Design the 20-litre pesticide tank of a drone, 20,000 a year. One person lifts it out upward, full. Datum: the shaft's centre at ground level, y forward.

- **Shaft:** 246 × 188 mm, with guide ribs 182 mm apart along y and 239 mm apart across, at y ±55.
- **Pads at x ±141:** two at y −39, level, z 554; two at y 37, z 569, rising forward at 24°.
- **Below:** a self-closing valve screws onto a 40 mm neck ending at z 210; a level switch, 16 × 28 mm, reaches z 231 at x −50, y 67.
- **Filler cap:** for a 90 mm neck. Both threads are 2.2 mm high, pitch 5.
- **Hold-down toes:** at x ±137, 18 mm wide, from z 636 to 648.5, reaching back to y 81. They swing in from inboard, and each takes 320 N upward.
- **Room above the frame:** 400 mm wide, y −132 to 94.

HDPE resists farm chemicals, and blow moulding makes a hollow body with its handle in one piece. The nominal wall is 3 mm.

The shaft limits the lower part to 240 × 180 mm, too little for 20 litres at a sensible height. Above the frame the tank widens to 360 × 204 mm, and the shoulders so formed rest on the pads. The top is at z 732.

Grooves 6 and 9 mm deep stiffen the broad walls. The handle crosses the top. The filler leans 33° on the left shoulder, clear of the hand.

The handle's slot is 25 mm high, from z 686 to 711: a gloved finger needs about 25 mm, and a slot of 18 mm would be 7 mm too low. The ridge under the slot keeps its weld 9 mm above the lowest point of the filler's lip, clear of the liquid. The handle is then 40 mm wide and 21 mm high, but only about 12 mm at its left end, under the filler's slope. The full tank pulls on it with about 220 N. Reckoned as a beam on free ends, it bears 220 × 132 / 4 = 7,260 N mm, which is about 4 MPa at the nominal wall. Even if the left end bore all of that, it would see about 9 MPa; HDPE yields at about 25 MPa.

Two pockets, 38 × 20 × 14 mm, take the toes. They are centred at x ±131, inboard of the toes, to give them room to swing in. Their ledges slope, so the toes press the tank onto its pads.

It is blown upright through the outlet, from a parison wide enough to cover the head. Both necks are then cut open. Volume and corner thickness need checking on first samples.

The model, in build123d:

```python
"""Tank."""

from math import ceil, cos, radians, sin, tan
from build123d import *

Z_REAR, Z_FRONT = 464, 584  # heights of the frame's seam, whose slope the front shoulder follows; its y counts from TANK_Y behind the shaft's centre
Z_TAIL, Z_NOSE = 526, 560
SEAM = [(-500, Z_TAIL), (-314, Z_TAIL), (-240, Z_REAR), (-110, Z_REAR), (160, Z_FRONT), (240, Z_FRONT), (290, Z_NOSE), (500, Z_NOSE)]
TANK_Y, TANK_L, TANK_W, TANK_TOP_W, TANK_R, TANK_TOP_R, TANK_WALL = 25, 184, 240, 360, 14, 24, 3
TANK_FLOOR = 232
SHOULDER_Z = 553
HEIGHT = 732
BULGE = 20  # of the head toward the rear: 20 litres stand below the filler's lip
FLUTES = [((x, 254), (x, 326), 6) for x in (-70, -28, 28, 70)]  # in both broad walls: x and z of each end, depth
FLUTES += [((-74, z), (74, z), 9) for z in (350, 400, 450, 500)]
TANK_SEAM, TANK_SEAM_W, TANK_SEAM_FLANK, TANK_SEAM_Z = 1.5, 16, 30, (254, 500)  # a rib along the mould's seam on both narrow walls
HANDLE_W, HANDLE_Z, OUTLET_D, OUTLET_Z = 132, 698.5, 40, 210
FILLER_D, FILLER_H, FILLER_TILT = 90, 22, 33
FILLER = Pos(-130, 0, 681) * Rot(0, -FILLER_TILT, 0) * Pos(0, 0, FILLER_H)  # the neck's mouth
NECK_PITCH = 5
BEAD = 2.2
BEAD_CREST = 1.6
BEAD_START = -14
TANK_CATCH_Z = 636
POCKET, POCKET_X = (38, 20, 14), 131  # width, height and depth of the two pockets in the tank's front
LEDGE_Z = TANK_CATCH_Z + 0.2  # the inner end of a pocket's sloping ledge: the toe rides up it and presses the tank onto its pads
CUT = Mode.SUBTRACT


def slope(angle):
    return tan(radians(angle))


def rod(a, b, d):
    a, b = Vector(a), Vector(b)
    return Solid.make_cylinder(d / 2, (b - a).length, Plane(a, z_dir=b - a))


def post(d, z0, z1, draft=0):
    """A round boss or hole, d across at z0, that narrows toward z1 by its draft."""
    if not draft:
        return rod((0, 0, z0), (0, 0, z1), d)
    return Solid.make_cone(d / 2, d / 2 - abs(z1 - z0) * slope(draft), abs(z1 - z0), Plane((0, 0, z0), x_dir=(3, 4, 0), z_dir=(0, 0, z1 - z0)))


def block(x0, x1, y0, y1, z0, z1):
    return Solid.make_box(x1 - x0, y1 - y0, z1 - z0, Plane((x0, y0, z0)))


def outline(corners, r=0):
    face = Face(Wire.make_polygon(corners))
    return (face.fillet_2d(r, face.vertices()) if r else face).outer_wire()


def oblong(w, l, r, z, y=0):
    return outline([(a * w / 2, y + b * l / 2, z) for a, b in ((1, 1), (-1, 1), (-1, -1), (1, -1))], r)


def slab(w, l, r, z0, z1, draft=0):
    """A block with round corners, w x l at z0, that narrows toward z1 by its draft."""
    if not draft:
        return Solid.extrude(Face(oblong(w, l, r, z0)), (0, 0, z1 - z0))
    less = abs(z1 - z0) * slope(draft)
    return Solid.make_loft([oblong(w, l, r, z0), oblong(w - 2 * less, l - 2 * less, r and r - less, z1)], ruled=True)


def bead(d, height, start, turns=2, tip=BEAD_CREST, pitch=NECK_PITCH):
    """The turns of a 30 degree thread, or of its groove, along z on a face of diameter d; they point inward if height is negative."""
    crest, foot, wide = d / 2 + height, d / 2 - 0.2 * height, tip + 2.4 * abs(height) * slope(15)
    section = Face(outline([(foot, 0, -wide / 2), (crest, 0, -tip / 2), (crest, 0, tip / 2), (foot, 0, wide / 2)]))
    return [Solid.sweep(section, Edge.make_helix(pitch, min(1, turns - k) * pitch, d / 2), is_frenet=True).moved(Pos(0, 0, start + k * pitch) * Rot(0, 0, 90))
            for k in range(ceil(turns))]


def seam_z(y):
    (y0, z0), (y1, z1) = next(pair for pair in zip(SEAM, SEAM[1:]) if pair[1][0] >= y)
    return z0 + (z1 - z0) * (y - y0) / (y1 - y0)


def pillow(faces, r, inset):
    """The room behind the given planes (a point, the outward normal), with every edge rounded."""
    core = block(-300, 300, -300, 300, 0, 900)
    for point, normal in faces:
        normal = Vector(normal).normalized()
        core = core.split(Plane(Vector(point) - normal * r, z_dir=normal), Keep.BOTTOM)
    return core.offset_3d([], r - inset, kind=Kind.ARC)


def flute(start, end, depth, side, inset):
    """A round-ended groove that stiffens the tank's front (1) or rear (-1) wall."""
    a, b = (Vector(x, side * (TANK_L / 2 + 12 - depth), z) for x, z in (start, end))
    groove = post(28 + 2 * inset, -inset, (b - a).length + inset)
    return groove.fillet(13 + inset, groove.edges().filter_by(GeomType.CIRCLE)).moved(Location(Plane(a, x_dir=(0, side, 0), z_dir=b - a)))


def blend(body, shape, mode, r, inset):
    """Adds or cuts a shape, and rounds the edge where it meets the body to r on the skin."""
    skin, tool = Shell(body.faces()), Compound(shape.faces())
    add(shape, mode=mode)
    fillet([edge for edge in body.edges() if all(faces.distance_to(edge @ 0.5) < 0.01 for faces in (tool, skin))], r - inset if mode == CUT else r + inset)


def tank_body(inset, past=0):
    """The tank as a solid, inset from its skin, with its necks longer by past. Its mould parts at y = 0."""
    d, half, both = slope(1.5), TANK_L / 2, (1, -1)
    facet = FILLER * Pos(0, 0, -FILLER_H)
    climb = (seam_z(TANK_Y + 10) - seam_z(TANK_Y)) / 10
    well = [*(((s * TANK_W / 2, 0, 0), (s, t * d, 0)) for s in both for t in both), *(((0, t * (half - 2), 0), (0, t, 0)) for t in both),
            *(((0, 0, TANK_FLOOR), (0, t * d, -1)) for t in both), ((0, 0, 650), (0, 0, 1))]
    head = [*(((s * TANK_TOP_W / 2, 0, 0), (s, t * d, 0)) for s in both for t in both), ((0, half, 0), (0, 1, 0)), ((0, -half - BULGE, 0), (0, -1, 0)),
            *(((0, 0, HEIGHT), (0, t * d, 1)) for t in both), *(((0, t * half, 684), (0, t, 0.62)) for t in both),
            *((facet.position, (-sin(radians(FILLER_TILT)), t * d, cos(radians(FILLER_TILT)))) for t in both),
            *(((TANK_TOP_W / 2, 0, 660), (0.8, t * d, 0.6)) for t in both), ((0, 0, SHOULDER_Z), (0, -d, -1)), ((0, 0, SHOULDER_Z), (0, climb, -1))]
    hand_room = slab(HANDLE_W + 22 + 2 * inset, 96 + 2 * inset, 16 + inset, 20 - inset, 100, -3)
    hand_room = hand_room.fillet(2 + inset, hand_room.edges().group_by(Axis.Z)[0])
    sides = {t: Pos(0, 0, HANDLE_Z) * Rot(t * 90, 0, 0) for t in both}
    slot = [slab(HANDLE_W + 2 * inset, 25 + 2 * inset, 8 + inset, 0, 30, -3).moved(at) for at in sides.values()]  # high enough for gloved fingers
    pocket = slab(POCKET[0] + 2 * inset, POCKET[1] + 2 * inset, 6 + inset, -POCKET[2] - inset, 10, -3)
    pocket = pocket.fillet(2 + inset, pocket.edges().group_by(Axis.Z)[0])
    sump = post(64 - 1.4 * inset, TANK_FLOOR - 7 + inset, TANK_FLOOR + 10, -20)
    low, high = TANK_SEAM_Z
    less = inset * slope(TANK_SEAM_FLANK / 2)
    seam = slab(high - low - 2 * less, TANK_SEAM_W - 2 * less, TANK_SEAM_W / 2 - 1 - less, -1, TANK_SEAM, 90 - TANK_SEAM_FLANK)
    with BuildPart() as body:
        add(pillow(well, TANK_R, inset))
        add([seam.moved(Pos(s * (TANK_W / 2 - inset), 0, (low + high) / 2) * Rot(0, s * 90, 0)) for s in both])
        blend(body, Compound([flute(*sizes, t, inset) for sizes in FLUTES for t in both]), CUT, 5, inset)
        for shape in (pillow(head, TANK_TOP_R, inset), post(FILLER_D - 2 * inset, past, -FILLER_H - 14).moved(FILLER),
                      sump.fillet(5 - inset, sump.edges().group_by(Axis.Z)[0]), post(OUTLET_D - 2 * inset, OUTLET_Z - past, TANK_FLOOR)):
            blend(body, shape, Mode.ADD, 1.5, inset)
        for shape in (*(hand_room.moved(at * Pos(0, t * 26.5)) for t, at in sides.items()), slot[0] + slot[1]):  # room for the hand, and the handle's slot
            blend(body, shape, CUT, 5, inset)
        for s in both:
            blend(body, pocket.moved(Pos(s * POCKET_X, half, LEDGE_Z + POCKET[1] / 2) * Rot(-90, 0, 0)), CUT, 5, inset)
        if not inset:
            add([turn.moved(FILLER) for turn in bead(FILLER_D, BEAD, BEAD_START)] + bead(OUTLET_D, BEAD, OUTLET_Z + 2, 1.5))
    return body.part


with BuildPart() as tank:
    add(tank_body(0))
    add(tank_body(TANK_WALL, 1), mode=CUT)

result = tank.part
```
